Job: the upper end stop of a lift table that slides on four upright columns.

Each column is 25 mm in diameter and ends in a flat face of 23 mm, with an M8 thread on its axis. A bronze bush rides up the column. At the top of travel its upper face, a flat ring from 26 to 34.4 mm in diameter, comes level with the column's end and must stop there.

If the limit switch fails, the lift drive pushes with 30 kN until its current limit holds it, so count on 7.5 kN per column. With the table down, its underside is 23 mm above the column's end, and the screw head must fit in there too. For service, the carriage lifts off over the fitted stop through a 36.5 mm hole.

Indoors, some grease. Quantity: 600 a year.

A thick washer under an M8 screw does it. Two neighbours set the diameter: it must bear on the bush's ring, which ends at 34.4, and pass a 36.5 hole. I choose 34, which leaves only 0.2 mm of the ring bare at its rim.

The thickness follows from 7.5 kN. The bush lifts the washer at a mean radius of 15 and the screw head holds it at about 5.5. Across the middle, each half has 3,750 N on a lever of 9.5 − 3.5 = 6 mm, so 22.5 N m. At 6 mm thick the section beside the 9 mm hole is (34 − 9) × 6² / 6 = 150 mm³, which gives 150 MPa, below the 235 of S235. At 4 mm it would be 340 and the washer would dish.

With an 8 mm screw head the stack is 14 high, inside the 23 available. It is laser-cut from plate and zinc plated.

The model, in build123d:

```python
"""Stop washer."""

from build123d import *

LENGTH = 1150
STOP_WASHER_T = 6
CLEAR = {3: 3.4, 4: 4.5, 5: 5.5, 6: 6.6, 8: 9, 10: 11, 12: 13.5}
STANDING = (Align.CENTER, Align.CENTER, Align.MIN)


def on(plane, spots, flip=False):
    """Places for fasteners whose heads bear on the plane."""
    return [Location(plane) * Pos(*spot) * Rot(180 * flip, 0, 0) for spot in spots]


def drill(plane, spots, d, depth=None):
    """Holes square to the plane: right through, or to that depth."""
    with Locations(*on(plane, spots)):
        Hole(d / 2, depth or 2 * LENGTH)


def round_bar(d, z0, z1, mode=Mode.ADD):
    with Locations((0, 0, z0)):
        Cylinder(d / 2, z1 - z0, align=STANDING, mode=mode)


with BuildPart() as p:
    round_bar(34, 0, STOP_WASHER_T)
    drill(Plane.XY, [(0, 0)], CLEAR[8])

result = p.part
```
